Needed: the axle that carries one drive wheel of a floor robot and turns it. Datum: the gearbox's face toward the wheel, z pointing into the gearbox.
- Two bronze bushes with a 5.1 mm bore, from z -1 to 3 and from z 14 to 18.
- Between them a plastic gear with a 4.94 mm bore grips from z 6.3 to 13.8.
- The wheel's middle is at z -11. Its hub has a 4.34 mm bore from z -9.8 to a closed end at z -17.4. Toward the gearbox the bore widens, to 4.7 mm at the hub's face, z -1.2.
- The axle, with its gear already on, is pushed in from the gearbox side; the wheel follows from the other side.
- 26.5 N on the wheel, 0.3 N m at most, 75 rpm, damp floors.
- 120,000 a year.

Two plain diameters and 120,000 pieces a year call for heading from wire: there are no chips, and a soft steel such as C10C flows well. Zinc protects it from damp.

The gearbox part is 5 mm across and runs with 0.1 mm of play in the bushes. The wheel end is 4.4 mm. That step matters in assembly: this end passes through the first bush, and being 0.7 mm smaller than the bore, its knurl doesn't scrape the bronze. A short cone joins the two diameters from z -1.2 to -0.6, so it begins only at the hub's face. If it began 0.4 mm nearer the wheel, it would be 4.8 mm across at that face, where the bore is 4.7 mm, and the wheel would meet it about 0.1 mm before its place. The first bush still bears on 3.6 of its 4 mm.

The thin end's most loaded section is at that cone. There, 26.5 N x 9.8 mm on 8.4 mm³ is 31 N/mm², far below what the steel bears. Knurls under hub and gear carry the torque into the plastic.

The axle is 35 mm long. It ends 0.4 mm short of the hub's closed end and flush with the outer bush, and both ends are chamfered to find their bores.

CAD program (build123d, mm):

```python
"""Axle."""

from build123d import *

AXLE_D = 5
AXLE_END_D = 4.4


def outline(*corners):
    """A polygon; a third number rounds that corner."""
    if sum(a[0] * b[1] - a[1] * b[0] for a, b in zip(corners, corners[1:] + corners[:1])) < 0:
        corners = corners[::-1]
    with BuildSketch() as s:
        with BuildLine():
            Polyline(*[c[:2] for c in corners], close=True)
        make_face()
        for x, y, r in [c for c in corners if len(c) == 3]:
            fillet(s.vertices().sort_by_distance((x, y, 0))[0], r)
    return s.sketch


def spun(*profile):
    """The profile (r, z) revolved about z, with its seam on +y."""
    return Solid.revolve(Plane.YZ * outline(*profile).face(), 360, Axis.Z)


def turned(*profile, mode=Mode.ADD):
    add(spun(*profile), mode=mode)


AXLE_PROFILE = ((0, -17), (AXLE_END_D / 2 - 0.3, -17), (AXLE_END_D / 2, -16.5), (AXLE_END_D / 2, -1.2), (AXLE_D / 2, -0.6), (AXLE_D / 2, 17.6), (AXLE_D / 2 - 0.3, 18), (0, 18))

with BuildPart() as p:  # knurled where the hub and the gear sit
    turned(*AXLE_PROFILE)

result = p.part
```
